Background: a spraying drone carries its electronics on top of the hub, in sun, rain and disinfectant mist. This cover keeps them dry. The datum is the centre of its rim, with z up.

- It seats on a foam ring from radius 110 to 114.
- Four threaded tabs hold it, on the diagonals. Each has an M3 thread centred at radius 106.5 and z = 12.4. Its face leans inward by 16°, so the screw enters square to that slope.
- Inside stand a deck of 88 mm radius with its top at z = 26, leads out to radius 71 at z = 57, and a satellite receiver of 25 mm radius up to z = 68.
- The receiver must see the sky through the cover.
- A filler neck in front comes within 126 mm of the axis at rim height.
- It comes off for service.
- 20 are needed a year.

Metal would blind the satellite receiver, and 20 covers a year cannot pay for an injection mould. I draw ASA sheet, which stands up to sun, over a raised tool, to a wall of about 1.8 mm.

The shape is part of a spheroid whose centre lies 10 mm below the rim. The side therefore already leans about 7° at the rim and releases from the tool. At the screws it leans 16°, matching the tabs. At deck height the inside radius is about 102 mm, clear of the 88 mm deck.

The top carries a raised crown, 54 mm across with 12° of draft, and the whole is 90 mm high. The rim is trimmed to 114 mm radius, which leaves a seat 4.4 mm wide for the 4 mm foam and stays clear of the filler neck. Four 4 mm holes, drilled in a jig, give the M3 screws some play.

The part in CadQuery (millimetres):

```python
"""Dome."""

import math
import cadquery as cq


def sin(degrees):
    return math.sin(math.radians(degrees))


def cos(degrees):
    return math.cos(math.radians(degrees))


def tan(degrees):
    return math.tan(math.radians(degrees))


UPPER_R = 114
DIAGONALS = (45, 135, 225, 315)
DOME_A, DOME_B, DOME_SINK = 112, 96, 10
DOME_WALL, DOME_HOLE = 1.8, 4
CROWN_D, CROWN_Z, CROWN_DRAFT = 54, 90, 12
TAB_LEAN = 16
TAB_HOLE_Z = 13


def dome_radius(z, inset=0):
    return (DOME_A - inset) * math.sqrt(1 - ((z + DOME_SINK) / (DOME_B - inset)) ** 2)


def root_fillet(a, b, crown_r, top, radius):
    """The ellipse angle where the root fillet starts, and the point where it meets the crown's side."""
    low, high = 45, 90
    for _ in range(60):
        angle = (low + high) / 2
        nx, nz = b * cos(angle), a * sin(angle)
        size = math.hypot(nx, nz)
        x = a * cos(angle) + radius * nx / size
        z = b * sin(angle) - DOME_SINK + radius * nz / size
        if (x - crown_r) * cos(CROWN_DRAFT) + (z - top) * sin(CROWN_DRAFT) > radius:
            low = angle
        else:
            high = angle
    return angle, (x - radius * cos(CROWN_DRAFT), z - radius * sin(CROWN_DRAFT))


def dome_body(inset):
    """The dome's outside, or with the wall as inset its inside."""
    a, b, top = DOME_A - inset, DOME_B - inset, CROWN_Z - inset
    crown_r = CROWN_D / 2 - inset * tan(45 - CROWN_DRAFT / 2)
    rim_angle = math.degrees(math.asin(DOME_SINK / b))
    root_angle, root = root_fillet(a, b, crown_r, top, 1 + inset)
    edge = (3.5 - inset) * tan(45 - CROWN_DRAFT / 2)  # from the sharp corner to the fillet's ends
    return (
        cq.Workplane("XZ")
        .moveTo(0, 0)
        .lineTo(dome_radius(0, inset), 0)
        .ellipseArc(a, b, rim_angle, root_angle)
        .tangentArcPoint(root, relative=False)
        .lineTo(crown_r + edge * sin(CROWN_DRAFT), top - edge * cos(CROWN_DRAFT))
        .tangentArcPoint((crown_r - edge, top), relative=False)
        .lineTo(0, top)
        .close()
        .revolve(360, (0, 0, 0), (0, 1, 0))
    )


dome = (
    dome_body(0)
    .union(cq.Workplane("XY").circle(UPPER_R).extrude(DOME_WALL))  # the trimmed rim
    .cut(dome_body(DOME_WALL))
)

# Where the first dome screw passes, seen from the dome's rim; z points out.
on_dome = cq.Plane(
    origin=(dome_radius(TAB_HOLE_Z), 0, TAB_HOLE_Z),
    xDir=(0, 1, 0),
    normal=(cos(TAB_LEAN), 0, sin(TAB_LEAN)),
)
screw_hole = cq.Workplane(on_dome).circle(DOME_HOLE / 2).extrude(2 * DOME_WALL, both=True)
for a in DIAGONALS:
    dome = dome.cut(screw_hole.rotate((0, 0, 0), (0, 0, 1), a))

result = dome
```
